- Job: the upper, stationary jaw of locking pliers. It grips flat work at its tip, and pipe or nuts in a hollow behind.
- Datum D: the moving jaw's pivot, in the top one of its four notches; x to the tail, y up, mm.
- It is held in a steel channel, 12 wide inside, that starts at x = -57. The channel's back is round, radius 6, about a line through (-57, 3.2), (-34, 8.5) and (-14, 11.1).
- Two cross rivets fill holes of 4.7 at (-15.5, 5.5) and 4.2 at (-44.5, 7.5).
- The opposing tip is 16 wide. Its flat face meets this jaw on a line through (-68.8, -13.6) that rises 22.5° toward the tail.
- Load: 2.9 kN square to that face.
- The moving jaw's eye turns within 8.5 of D.
- The tips must enter a 20 mm gap.
- Hard, rusty work; 50,000 needed yearly.

The teeth must bite steel while the body takes 2.9 kN in bending, so I forge the jaw in 42CrMo4, temper it tough and harden only the teeth. Blackening finishes it.

The tip is 16 mm wide to match its partner. The tang is 11.6 mm, milled on its flanks and round back so that it clears the channel by 0.2 mm a side; the rivets alone locate it. The nose rivet takes about 2,900 × 56.6 / 29.1 = 5.6 kN. Its hole leaves 2.25 mm of metal under the tang's back, which is thin, but the load bears away from that side.

Teeth run straight across so that a broach can cut them: 0.5 mm deep at 1.5 mm pitch on the flat, and 0.9 mm deep in the hollow, which curves to seat pipe. Forged sides have 5° of draft and rounded edges.

The part in FreeCAD (millimetres):

```python
"""Fixed jaw."""

import math

import FreeCAD as App
import Part
from FreeCAD import Vector

PAD_AT = Vector(-64.5, -24, 0)
TANG_AT, NOSE_AT = (-15.5, 5.5), (-44.5, 7.5)
SCREW_Y = 1.5
LOOSE = 0.4  # comes off what slides in or on a folded channel
DRAFT = 5
BODY_IN, BODY_SHEET, BODY_DEPTH = 12, 3, -56
BODY_W = BODY_IN + 2 * BODY_SHEET
BODY_SPINE = [(-86, -3.4, 0), (-14, 13.1, 104), (58, SCREW_Y, 180), (171, SCREW_Y, 0)]
JAW_T = BODY_IN - LOOSE
TIP_W = 16
TANG_DROP = 0.1  # the tang's flanks and back are milled clear of the channel: the two rivets alone place and hold the fixed jaw
FIXED_JAW = [(-79.6, -18.8, 2.6), (-81.5, -7, 5), (-67.5, 4.8, 35), (-55, 8.4, 3), (-50, 15, 3), (-40, 17, 3),
             (-35, 5, 5), (-26, 5, 5), (-20, 11.8, 5), (-10, 11.8, 5), (-10, -2, 6), (-22, -2, 2.6), (-24.7, -9.8, 2.6), (-42, -5.4, 45), (-58, -9.5, 5)]
FIXED_TIP = [(-80.3, -20.3, 1.8), (-81.2, -12, 1.8), (-61.3, -3.8, 2.5), (-58.3, -11, 1.8)]
FACE_OFF, FACE_TILT, FACE_HALF = 11.3, 22.5, 12  # where the flat faces meet, from the pad's pin
FACE_TEETH, FINE_DEPTH, TOOTH_DEPTH, TOOTH_LAND = 16, 0.5, 0.9, 0.3
UPPER_TEETH, UPPER_COUNT = [(-58, -8.5), (-42, -5.7), (-23, -8.6)], 15
TANG_HOLE = 4.7
NOSE_HOLE = 4.2
JAW_RIVETS = [(TANG_AT, TANG_HOLE), (NOSE_AT, NOSE_HOLE)]
UP = Vector(0, 0, 1)


def corner_arcs(corners):
    """Start, middle and end of the arc that rounds each corner between the first and the last."""
    arcs = []
    for before, corner, after in zip(corners, corners[1:], corners[2:]):
        at, radius = Vector(*corner[:2]), corner[2]
        back = (Vector(*before[:2]) - at).normalize()
        ahead = (Vector(*after[:2]) - at).normalize()
        half = back.getAngle(ahead) / 2
        middle = at + (back + ahead).normalize() * (radius / math.sin(half) - radius)
        reach = radius / math.tan(half)
        arcs.append((at + back * reach, middle, at + ahead * reach))
    return arcs


def drafted(corners, height):
    """A solid on the rounded outline, whose corners run clockwise and whose sides lean inward."""
    arcs = corner_arcs([corners[-1], *corners, corners[0]])
    faces, bottom, top = [], [], []
    for (_, _, begin), (start, middle, end) in zip([arcs[-1], *arcs], arcs):
        inward = (start - begin).normalize().cross(UP)
        lean = (UP + inward * math.tan(math.radians(DRAFT))) * height
        faces.append(Part.Face(Part.makePolygon([begin, start, start + lean, begin + lean, begin])))
        bend = Part.Arc(start, middle, end).toShape()
        turn = (bend.Curve.Center, bend.Curve.Axis, math.degrees(bend.LastParameter - bend.FirstParameter))
        faces.append(Part.makeLine(start, start + lean).revolve(*turn))
        bottom += [Part.makeLine(begin, start), bend]
        top += [Part.makeLine(begin + lean, start + lean), Part.Vertex(start + lean).revolve(*turn)]
    faces += [Part.Face(Part.Wire(bottom)), Part.Face(Part.Wire(top))]
    return Part.Solid(Part.Shell(faces))


def trough(spine, width, depth):
    """A round-backed body along the spine, whose flat sides reach depth up (+) or down (-) from it."""
    first, last = Vector(*spine[0][:2]), Vector(*spine[-1][:2])
    path, at = [], first
    for start, middle, end in corner_arcs(spine):
        path += [Part.makeLine(at, start), Part.Arc(start, middle, end).toShape()]
        at = end
    path.append(Part.makeLine(at, last))

    rise = UP.cross(Vector(*spine[1][:2]) - first).normalize()
    left, right = first - UP * (width / 2), first + UP * (width / 2)
    profile = Part.Wire([
        Part.Arc(left, first + rise * (width / 2), right).toShape(),
        Part.makeLine(right, right + rise * depth),
        Part.makeLine(right + rise * depth, left + rise * depth),
        Part.makeLine(left + rise * depth, left),
    ])
    return Part.Wire(path).makePipeShell([profile], True, False, 1)


def forged(corners, thickness, edge):
    """One level of a forging: drafted both ways from the parting plane, its edges rounded."""
    level = drafted(corners, thickness / 2)
    rim = [e for e in level.Edges if e.BoundBox.ZMin > thickness / 2 - 0.01]
    level = level.makeFillet(edge, rim)
    return level.fuse(level.mirror(Vector(0, 0, 0), UP))


def teeth(line, count, depth):
    """Corners of a row of teeth whose tips lie on the line; the roots lie depth to its left."""
    land = TOOTH_LAND / 2 / line.Length
    row = [(k / count / 2 + side * land, depth * (k % 2)) for k in range(2 * count + 1) for side in (-1, 1)][1:-1]
    corners = []
    for t, deep in row:
        at = line.getParameterByLength(t * line.Length)
        corners.append(line.valueAt(at) + UP.cross(line.tangentAt(at)) * deep)
    return corners


def flat_face(pin, gap):
    """The line on which the two flat gripping faces meet."""
    line = Part.makeLine(*[Vector(s, FACE_OFF + gap, 0) for s in (-FACE_HALF, FACE_HALF)])
    line.Placement = App.Placement(pin, App.Rotation(UP, FACE_TILT))
    return line


def arc(points):
    return Part.Arc(*[Vector(*p) for p in points]).toShape()


FIXED_BROACH = [*teeth(flat_face(PAD_AT, 0.04), FACE_TEETH, FINE_DEPTH)[:-4], *teeth(arc(UPPER_TEETH), UPPER_COUNT, TOOTH_DEPTH),
                Vector(-23, -26, 0), Vector(-83, -26, 0), Vector(-83, -19.5, 0)]


def fixed_jaw_forging():
    # the tang's back is rounded to lie in the handle
    around = trough(BODY_SPINE, 2 * BODY_W, -1).cut(trough(BODY_SPINE, JAW_T, BODY_DEPTH))
    return (
        forged(FIXED_JAW, JAW_T, 2)
        .cut(around.translated(Vector(0, -TANG_DROP, 0)))
        .fuse(forged(FIXED_TIP, TIP_W, 1))
    )


broach = Part.Face(Part.makePolygon([*FIXED_BROACH, FIXED_BROACH[0]])).extrude(Vector(0, 0, 2 * TIP_W))
jaw = fixed_jaw_forging().cut(broach.translated(Vector(0, 0, -TIP_W)))
for at, hole in JAW_RIVETS:
    jaw = jaw.cut(Part.makeCylinder(hole / 2, 2 * TIP_W, Vector(*at, -TIP_W)))

result = jaw.removeSplitter()
Part.show(result)
```
